A furnace lid is built in a stainless cup, 122 mm across and 38 mm high, with a 3 mm outside corner radius and a 10 mm vent in the middle of its top, and it has to be joined to a hinge leaf behind it. The leaf is a channel 37 mm wide inside with 2 mm corner radii; its inner face lies 2 mm above the cup's rim and has two M3 screws, 22 mm apart, 77.5 mm behind the cup's axis, while a 4 mm hinge pin crosses it 86 mm behind that axis, with its centre 2.5 mm above the face. With the lid open, a knock of 30 N at its front edge, 75 mm in front of the cup's axis, must leave no lasting bend in the joining part, which gets hot in use; yearly need, 2,000.

The weakest place is the line of the two screws. The knock acts 152 mm from it: 30 × 152 = 4,560 N·mm. A strip 32 mm wide and 3 mm thick, less two 3.4 mm holes, has 25.2 × 3² / 6 = 37.8 mm³ there, so the stress is 121 MPa. In 2 mm sheet it would be 271 MPa, above the yield of 304, about 210 MPa cold. Hot, the margin is smaller and has to be tested.

The strip is laser cut and folded to a Z. Its foot lies in the leaf, where 32 mm just fits the 33 mm of flat between the corner radii, and ends 1 mm short of the pin. The upright runs up the cup's back. The lap runs 48 mm over the top and stops 8 mm from the vent.

The bends have a 3 mm inside radius, the same as the cup's corner, so the lap lies flat on the top while the upright touches the round side along its middle. Stainless 304 spot welds well to a cup of the same kind and needs no paint in the heat.

CAD program (CadQuery, mm):

```python
"""Lid bracket. Its foot lies on the leaf, its upright and lap on the cup; the origin is on the lid's axis."""

import cadquery as cq

BASE_H = 64
FOOT_H = 8
M3_CLEAR = 3.4
BASE_TOP = FOOT_H + BASE_H
PLATE_T = 1.5
PLATE_GAP = 9
FLOOR_T = 2
CAN_Z = BASE_TOP + PLATE_GAP + PLATE_T
BOARD_T = 50
SEAT_H = 3
BORE_DEPTH = 172
GASKET_T = 4  # as squeezed
COLLAR_H = 20
CHAMBER_H = BORE_DEPTH - COLLAR_H - GASKET_T + SEAT_H
BOARD_Z = CAN_Z + FLOOR_T
CHAMBER_Z = BOARD_Z + BOARD_T - SEAT_H
COLLAR_Z = CHAMBER_Z + CHAMBER_H + GASKET_T
MOUTH_Z = COLLAR_Z + COLLAR_H
CUP_R = 61
CUP_H = 38
PLUG_PROUD = 1
CUP_Z = MOUTH_Z + PLUG_PROUD
HINGE_Y = 86
HINGE_Z = 312
HINGE_T = 2
LEAF_DROP = 4.5
LEAF_SCREW = 8.5
LEAF_SCREW_PITCH = 22
BRACKET_W, BRACKET_T, BRACKET_LAP, BRACKET_TOE = 32, 3, 48, 3  # lap on the cup
BRACKET_Z = HINGE_Z - LEAF_DROP + HINGE_T
BRACKET_RISE = CUP_Z + CUP_H - BRACKET_Z

t = BRACKET_T
toe, lap = HINGE_Y - BRACKET_TOE, CUP_R - BRACKET_LAP

bracket = (
    cq.Workplane("YZ")
    .polyline([
        (toe, 0),
        (CUP_R, 0),
        (CUP_R, BRACKET_RISE),
        (lap, BRACKET_RISE),
        (lap, BRACKET_RISE + t),
        (CUP_R + t, BRACKET_RISE + t),
        (CUP_R + t, t),
        (toe, t),
    ])
    .close()
    .extrude(BRACKET_W / 2, both=True)
)

# bends: radius t inside, 2 * t outside
for y, z, r in [
    (CUP_R, 0, 2 * t),
    (CUP_R + t, t, t),
    (CUP_R, BRACKET_RISE, t),
    (CUP_R + t, BRACKET_RISE + t, 2 * t),
]:
    bracket = bracket.edges(cq.selectors.NearestToPointSelector((0, y, z))).fillet(r)

result = (
    bracket
    .copyWorkplane(cq.Workplane("XY", origin=(0, HINGE_Y - LEAF_SCREW, t)))
    .rarray(LEAF_SCREW_PITCH, 1, 2, 1)
    .hole(M3_CLEAR, t)
)
```
